An electronics case of galvanised steel, 425 mm wide between its sides and 84 mm high, needs a front panel that carries three fans, each blowing 50 m³/h over the heat sinks behind. Measured from the case's centre line and underside, the fans have their axes at x = -123, -34 and 55, 42 mm up; each is 80 mm square, 38 mm deep, weighs 180 g, has a 77 mm bore and takes 4.8 mm screws on a 71.5 mm square. The same screws hold a wire finger guard over each fan, on the panel's outer face. Floor and lid leave 81 mm between them and begin 3 mm behind the panel's outer face, while the sides run on past it; the panel never has to come off, works indoors at 0 to 40 °C, and is needed 480 times a year.

Three 80 mm fans have to fit a case with only 81 mm between floor and lid, and that decides the panel's shape.

- **No lips above or below:** two lips of 1.5 mm sheet would leave 78 mm, too little for the fans. The plate is instead the full 84 mm high and covers the front edges of floor and lid.
- **Side flanges:** 24 mm deep and 72 mm high, they lie flat against the case's sides. They give room for spot welds, which suit a panel that stays in place and need no screws.
- **Fan openings:** 80 mm circles, trimmed to 77 mm wide and 75 mm high. Untrimmed, they would leave strips of 2 mm above and below; trimmed, the strips are 4.5 mm.
- **Screw holes:** 5.3 mm, so the 4.8 mm screws pass freely and cut their thread in the fan.

The panel is laser-cut and folded from 1.5 mm galvanised steel, the same metal as the sides to which it is welded, and it needs no paint.

CAD program (CadQuery, mm):

```python
"""Converter front."""

import cadquery as cq

CASE_T = 1.5
CASE_W = 428
CONVERTER_H = 84
CASE_IN = CASE_W - 2 * CASE_T
END_LIP = 24
END_CORNER = 4.5
FAN = 80
FAN_HOLES = 71.5
CONVERTER_FANS = [(x, CONVERTER_H / 2) for x in (-123, -34, 55)]
FAN_OPENING = (77, 75)
FAN_CLEAR = 5.3


def fan_openings(points):
    rounds = cq.Workplane("XZ").pushPoints(points).circle(FAN / 2).extrude(-CASE_T)
    flats = cq.Workplane("XZ").pushPoints(points).rect(*FAN_OPENING).extrude(-CASE_T)
    return rounds.intersect(flats)


def fan_screws(fans):
    h = FAN_HOLES / 2
    return [(x + i * h, z + k * h) for x, z in fans for i in (-1, 1) for k in (-1, 1)]


def case_end(high):
    """The front panel without its holes, its outer face at y = 0; its flanges lie inside the case's sides."""
    tall = high - 2 * CASE_T
    bend = 2 * CASE_T
    length = tall - 2 * END_CORNER
    middle = cq.Workplane("XY", origin=(0, 0, high / 2))
    inside = (
        middle.center(0, CASE_T)
        .box(CASE_IN - 2 * CASE_T, END_LIP, length, centered=(True, False, True))
        .edges("|Z and <Y")
        .fillet(CASE_T)
    )
    flanges = (
        cq.Workplane("XY", origin=(0, 0, high / 2))
        .box(CASE_IN, END_LIP, length, centered=(True, False, True))
        .edges("|Z and <Y")
        .fillet(bend)
        .cut(inside)
    )
    sheet = cq.Workplane("XY").box(CASE_IN - 2 * bend, CASE_T, high, centered=(True, False, False))
    return sheet.union(flanges)


screws = cq.Workplane("XZ").pushPoints(fan_screws(CONVERTER_FANS)).circle(FAN_CLEAR / 2).extrude(-CASE_T)

result = case_end(CONVERTER_H).cut(fan_openings(CONVERTER_FANS)).cut(screws)
```
